The face of an X-ray detector comes close to the patient and must yield when it touches. This part is that face: it moves with the scatter grid and works the contact switches.

- Datum: the beam's axis and the grid's front. The grid is 220 mm square and 3 thick, and weighs 450 g.
- Behind the grid stand four sprung switches at (±102, ±60), with M5 threads. Each has 6 N preload and 6 mm stroke.
- The detector's fixed housing is open toward the patient: 260 mm square inside, corner radius 31, its rim 26.7 behind the grid's front. The part must be able to move its full stroke without touching it.
- The active field, 176 mm square, must stay uncovered.
- A touch of about 25 N anywhere has to be felt; nothing sharp may meet the patient.
- Disinfectant daily; flame-retardant.
- 300 a year, two to a system.

A light shell with soft edges, needed 300 times a year, suits thermoforming: 4 mm flame-retardant ABS, trimmed and drilled.

The shell is a shallow tray. Its face lies on the grid, and four M5 screws go through both into the switches, so face and grid float as one. Four preloads of 6 N make 24 N. Where the detector looks down, the weight of the tray (about 0.23 kg) and the grid (0.45 kg) adds 7 N: a touch in the middle then takes 31 N, about a quarter more than asked. The switches must therefore be ordered with 4 N preload. That makes 16 + 7 = 23 N looking down, and looking up 16 - 7 = 9 N still hold the face out.

At its rim the tray is 257.5 square, against 260 in the housing. At rest the rim stands about 1.5 short of the housing; pressed in, it slides inside with a little over 1 mm to spare all round. The sides have 3° draft, which the mould needs and which widens that gap toward the face.

The outer edge is rounded to 14 mm for the patient. The window is 188 square and so leaves 6 mm round the active field. Its front edge stands 4 mm proud of the grid, where a square edge could scratch the patient: it is rounded to 2 mm all round.

The model, in CadQuery:

```python
"""Detector bumper.

Z points toward the patient, and Z 0 lies 26 behind the grid's front. DETECTOR_FACE, PANEL_AT and DETECTOR_COVER_AT
count along the beam from the isocentre, which lies 219 before the grid's front.
"""

import cadquery as cq

WALL = 4
DRAFT = 3
TRIM = 14
SEAM = 0.75
SWITCH_LONG = 20
DETECTOR_FACE = 215
DETECTOR_WIDE = 270
PANEL_AT = 242
GRID_WIDE, GRID_THICK = 188, 3
WINDOW_EDGE = 2  # the radius on the window's front edge, which the patient can touch
SCREW_CLEAR = 5.5


def oblong(wide, radius):
    return cq.Sketch().rect(wide, wide).vertices().fillet(radius)


def pillow(half, radius, high, edge, inset=0):
    """A drafted body with a rounded crown; inset gives the parallel body inside it."""
    return (
        cq.Workplane("XY", origin=(0, 0, -TRIM))
        .placeSketch(oblong(2 * (half - inset), radius - inset))
        .extrude(high - inset + TRIM, taper=DRAFT)
        .faces(">Z")
        .edges()
        .fillet(edge - inset)
    )


DETECTOR_COVER_AT = 245


def bumper_skin(inset):
    """Its rim slides into the detector's cover."""
    half = DETECTOR_WIDE / 2 - WALL - 1.5
    return pillow(half, 31, DETECTOR_COVER_AT - DETECTOR_FACE, 14, inset)


THROUGH = 400
high = DETECTOR_COVER_AT - DETECTOR_FACE

# The shell of the skin, trimmed at its rim
below = cq.Workplane("XY", origin=(0, 0, SEAM)).rect(2 * DETECTOR_WIDE, 2 * DETECTOR_WIDE).extrude(-2 * TRIM)
shell = bumper_skin(0).cut(below).cut(bumper_skin(WALL))

# The grid's window, with its front edge rounded
window = cq.Workplane("XY", origin=(0, 0, -1)).placeSketch(oblong(GRID_WIDE, 8)).extrude(THROUGH)
reach = GRID_WIDE / 2 + 1
shell = (
    shell.cut(window)
    .edges(cq.selectors.BoxSelector((-reach, -reach, high - 1), (reach, reach, high + 1)))
    .fillet(WINDOW_EDGE)
)

# Clearance for the screws into the switches
screws = (
    cq.Workplane("XY", origin=(0, 0, DETECTOR_COVER_AT - PANEL_AT + SWITCH_LONG))
    .rect(2 * 102, 2 * 60, forConstruction=True)
    .vertices()
    .circle(SCREW_CLEAR / 2)
    .extrude(GRID_THICK + WALL + 1)
)

result = shell.cut(screws)
```
